Design the bracket that holds one servo in a robot's leg and supports the far end of its joint. Datum: the middle of its mounting face; x runs along the servo, y toward its horn, z into the bracket.

- Servo: case 40 x 19.8 mm, centred on x = 0, z = 14.6. Ears seat at y = 8, case bottom at y = -18.7. M3 ear screws at x = ±24.75, z = 9.6 and 19.6, each in a brass eyelet, 4 mm outside, that reaches 1 mm into the bracket and locates the servo.
- The shaft may be at x = 10 or -10, as the bracket serves both hands.
- In line with either shaft, a 5 mm clinch standoff (4.2 mm hole), flush inside, ends at y = -25.7.
- Mounting by either of two hub patterns at x = ±8.33, y = 0: an 8 mm hole, four 2.2 mm holes on a 16.66 mm circle. Screw ends stand up to 2.6 mm inside.
- At the knee a 2.5 mm cable tie holds two servo leads against the mounting face. It passes through the 8 mm hole nearer the shaft and a 4.2 mm hole beyond it, at x = 24.75 or -24.75, y = 0.
- Another bracket sweeps past the ends. Stay within a line from x = ±27 at z = 25 to x = ±29.5 at z = 20.
- Torque 1 N m about the shaft.
- 600 a year.

The servo needs support at its ears and at an axis behind its bottom, so the bracket becomes a base with folds on two opposite sides. I cut it by laser from 1.52 mm 5052-H32, fold it and anodise it clear. The two small tabs are bent first, then the wall, with a gooseneck punch.

The tabs stand 40.5 mm apart, so the case drops between them. Torque reaches them as 1000 / 49.5 = 20 N each, along their own plane. Their outer top corners lose 2.5 x 5 mm to let the neighbour pass.

The wall's inner face must lie at y = -20.7 for the standoff, 2 mm clear of the servo. It has two holes 20 mm apart, one for each hand.

A tongue between the tabs carries the hub screws at y = 8.33, beyond the line where the tabs begin to bend. Between base and servo 3.2 mm stays free for the screw ends.

The model, in OpenSCAD:

```openscad
// Cradle.

$fn = 96;

SHEET = 1.52;
SETBACK = 2 * SHEET;  // from a flange's outer face to the start of its bend
RELIEF_W = 1.6;
CORNER_R = 0.8;
HUB_D = 8;
HUB_SCREW_D = 2.2;  // close clearance for M2, so that the screws clock a joint
HUB_R = 8.33;
HUB_HOLES = [[HUB_R, 0], [0, HUB_R], [-HUB_R, 0], [0, -HUB_R]];
SHAFT_OFF = 10;  // shaft from the middle of the case
EAR_PITCH_L = 49.5;
EAR_PITCH_W = 10;
CRADLE_L = 58;
CRADLE_H = 24.8;
AXIS_H = 14.6;
WALL_W = 42;
WALL_Y = 22.2;
WING_Y = 17.5;
TAB_W = 8.75;
TAB_Y = 8;
TRIM_W = 2.5;  // off a tab's outer corner, which the knee's cradle passes as the leg folds
TRIM_H = 5;
TONGUE_Y = 12.2;
BRACKET_HOLE_D = 4.2;
IDLER_HOLE_D = 4.2;  // opened for an M3 self-clinching standoff
eps = 0.01;

module hub_holes() {
    circle(d = HUB_D);
    for (p = HUB_HOLES)
        translate(p) circle(d = HUB_SCREW_D);
}

// Section of a right-angle bend whose outer faces meet at the origin; the base lies toward -x, the flange toward +y.
// Its ends run eps into the base and the flange.
module bend_section() {
    step = 360 / $fn;
    polygon([
        [-SETBACK - eps, 0],
        for (a = [-90 : step : 0]) [-SETBACK + SETBACK * cos(a), SETBACK + SETBACK * sin(a)],
        [0, SETBACK + eps],
        [-SHEET, SETBACK + eps],
        for (a = [0 : -step : -90]) [-SETBACK + SHEET * cos(a), SETBACK + SHEET * sin(a)],
        [-SETBACK - eps, SHEET]
    ]);
}

// A flange folded up toward +y, with the outer corner of its bend at the origin; the child is its face seen from outside.
module flange(width) {
    rotate([90, 0, 90])
        linear_extrude(width, center = true) bend_section();
    translate([0, -SHEET, 0])
        rotate([90, 0, 180])
            linear_extrude(SHEET) children();
}

// A rectangle that stands on the x axis, with its two far corners rounded.
module plate(width, height) {
    hull() {
        translate([-width / 2, 0]) square([width, height / 2]);
        for (k = [-1, 1])
            translate([k * (width / 2 - CORNER_R), height - CORNER_R]) circle(CORNER_R);
    }
}

module cradle_base() {
    tongue = CRADLE_L - 2 * TAB_W - 2 * RELIEF_W;
    difference() {
        union() {
            translate([0, TAB_Y - SETBACK])
                rotate(180) plate(CRADLE_L, WING_Y + TAB_Y - SETBACK);
            translate([-WALL_W / 2, SETBACK - WALL_Y])
                square([WALL_W, WALL_Y - SETBACK]);
            plate(tongue, TONGUE_Y);
        }
        // bend reliefs
        for (k = [-1, 1])
            translate([k * (tongue + RELIEF_W) / 2, TAB_Y - SETBACK])
                hull()
                    for (y = [-1, 1])
                        translate([0, y * RELIEF_W / 2]) circle(d = RELIEF_W);
        for (k = [-1, 1])
            translate([k * HUB_R, 0]) hub_holes();
        for (k = [-1, 1], y = [0, -EAR_PITCH_W])
            translate([k * EAR_PITCH_L / 2, y]) circle(d = BRACKET_HOLE_D);
    }
}

// The ear tab on the +x side; its outer corner is cut off.
module tab_face() {
    edge = TAB_W / 2;
    middle = (CRADLE_L - TAB_W) / 2;
    difference() {
        hull() {
            translate([-edge, SETBACK]) square([TAB_W, AXIS_H - SETBACK]);
            offset(r = CORNER_R) offset(delta = -CORNER_R)
                polygon([
                    [-edge, SETBACK],
                    [edge, SETBACK],
                    [edge, CRADLE_H],
                    [-edge + TRIM_W, CRADLE_H],
                    [-edge, CRADLE_H - TRIM_H]
                ]);
        }
        for (k = [-1, 1])
            translate([middle - EAR_PITCH_L / 2, AXIS_H + k * EAR_PITCH_W / 2])
                circle(d = BRACKET_HOLE_D);
    }
}

// Two idler holes, so that the cradle takes its servo either way round.
module cradle_wall() {
    difference() {
        translate([0, SETBACK]) plate(WALL_W, CRADLE_H - SETBACK);
        for (k = [-1, 1])
            translate([k * SHAFT_OFF, AXIS_H]) circle(d = IDLER_HOLE_D);
    }
}

// Tabs for the servo's ears, and a wall under its bottom.
union() {
    linear_extrude(SHEET) cradle_base();
    for (side = [0, 1])
        mirror([side, 0, 0])
            translate([(CRADLE_L - TAB_W) / 2, TAB_Y, 0])
                flange(TAB_W) tab_face();
    translate([0, -WALL_Y, 0])
        rotate(180) flange(WALL_W) cradle_wall();
}
```
